The last wheel of a 180:1 gauge drive has to turn a steel shaft with up to 4 mNm and keep it in place when a hand is pulled off with 70 N. Taking z = 0 as 0.5 mm above the shaft's 3.3 mm lower bearing, the shaft is 1.7 mm across with a knurled 1.8 mm band at z = 0.15 to 1.65, and a fixed steel plate with a 1.72 mm hole lies above at z = 2.0. An 8-tooth pinion (module 0.25, 20 degrees, shift +0.7) drives it at 6:1 from 7.0 mm away, at z = 0.6 to 1.95; the wheel under that pinion reaches within 2.34 mm of the shaft's axis up to z = 0.6. Yearly need: 300,000.

I mould the wheel in acetal directly round the knurled band, so no press fit or glue has to carry the pull. Spread over the band, 70 N is 70/(π x 1.8 x 1.5) = 8 MPa of shear.

Six to one on 8 teeth gives 48 teeth. The rim lies at z = 0.9 to 1.7, which clears the wheel below by 0.3 mm. At 4 mNm its teeth carry 0.67 N.

Under the rim the hub narrows to 3.4 mm, to pass beside the neighbouring wheel with 0.64 mm to spare, and it covers the lower end of the knurl.

On top, a 4.0 mm thrust face stands 0.1 mm above the rim, 0.2 under the plate. A pulled shaft therefore stops on this face, at 70/10.2 = 7 MPa, and the teeth never rub. The gate is under the hub, where the 0.5 mm above the bearing leaves room for its pip.

The model, in FreeCAD:

```python
"""Shaft wheel."""

import FreeCAD as App
import Part
from FreeCAD import Vector
from math import acos, atan2, cos, degrees, pi, radians, sin, tan

SIDES = (1, -1)
WHEEL_GAP = 0.3
TOOTH_DEPTH, ROOT_ROUND = 2.5, 0.25  # in modules
SHAFT_WHEEL = (0.25, 48, -0.7, 1.25, 0.15, 20)  # module, count, shift, addendum, thinning, angle
SECOND_STEP = 3.5
MIDDLE_Z = SECOND_STEP + WHEEL_GAP  # underside of the rim; heights named here are 2.9 more than the brief's z
SHAFT_HUB_Z, SHAFT_WHEEL_TOP, SHAFT_HUB_TOP = 2.9, 4.6, 4.7
SHAFT_HUB_D = 3.4
THRUST_D = 4.0
SHAFT_Z = 0.8
JOURNAL_D, JOURNAL_TOP = 1.7, 6.9  # the shaft's thicker foot
KNURL_D = 1.8
KNURL_Z = 3.05
KNURL_TOP = 4.55


def polar(length, angle, z=0):
    return Vector(length * cos(radians(angle)), length * sin(radians(angle)), z)


def toothed(teeth, z=0):
    """An involute outline at height z, with one tooth on +x."""
    m, count, shift, addendum, thinning, pressure_angle = teeth
    angle, step = radians(pressure_angle), 360 / count
    pitch_r = m * count / 2
    base_r, tip_r = pitch_r * cos(angle), pitch_r + m * (shift + addendum)
    root_r = tip_r - m * TOOTH_DEPTH
    at_base = (pi / 2 + 2 * shift * tan(angle) - thinning) / count + tan(angle) - angle
    foot_r = root_r + m * ROOT_ROUND
    first, last = (tan(acos(base_r / r)) for r in (max(base_r, foot_r), tip_r))
    rolls = [first + (last - first) * f for f in (0, 0.4, 0.62, 0.82, 1)]
    flank = [(base_r * (1 + t * t) ** 0.5, degrees(at_base - t + atan2(t, 1))) for t in rolls]
    foot_a = flank[0][1]
    edges = []
    for k in range(count):
        middle = k * step
        left, right = [[polar(r, middle + side * a, z) for r, a in flank] for side in SIDES]
        left.reverse()
        left_foot, right_foot = [polar(foot_r, middle + side * foot_a, z) for side in SIDES]
        if foot_r < base_r:
            edges.append(Part.makeLine(right_foot, right[0]))
        for arc in (right[:3], right[2:]):
            edges.append(Part.Arc(*arc).toShape())
        edges.append(Part.makeLine(right[-1], left[0]))
        for arc in (left[:3], left[2:]):
            edges.append(Part.Arc(*arc).toShape())
        if foot_r < base_r:
            edges.append(Part.makeLine(left[-1], left_foot))
        root = polar(root_r, middle + step / 2, z)
        next_foot = polar(foot_r, middle + step - foot_a, z)
        edges.append(Part.Arc(left_foot, root, next_foot).toShape())
    return Part.Face(Part.Wire(edges))


def make_inner_shaft():
    # The journal, and the cross-knurled band that the wheel is moulded on
    journal = Part.makeCylinder(JOURNAL_D / 2, JOURNAL_TOP - SHAFT_Z)
    knurl = Part.makeCylinder(KNURL_D / 2, KNURL_TOP - KNURL_Z, Vector(0, 0, KNURL_Z - SHAFT_Z))
    return journal.fuse(knurl)


hub = Part.makeCylinder(SHAFT_HUB_D / 2, MIDDLE_Z - SHAFT_HUB_Z)
thrust = Part.makeCylinder(THRUST_D / 2, SHAFT_HUB_TOP - MIDDLE_Z, Vector(0, 0, MIDDLE_Z - SHAFT_HUB_Z))
wheel = toothed(SHAFT_WHEEL, MIDDLE_Z - SHAFT_HUB_Z).extrude(Vector(0, 0, SHAFT_WHEEL_TOP - MIDDLE_Z))
part = wheel.multiFuse([hub, thrust]).removeSplitter()
part = part.cut(make_inner_shaft().translated(Vector(0, 0, SHAFT_Z - SHAFT_HUB_Z)))

result = part.removeSplitter()
Part.show(result)
```
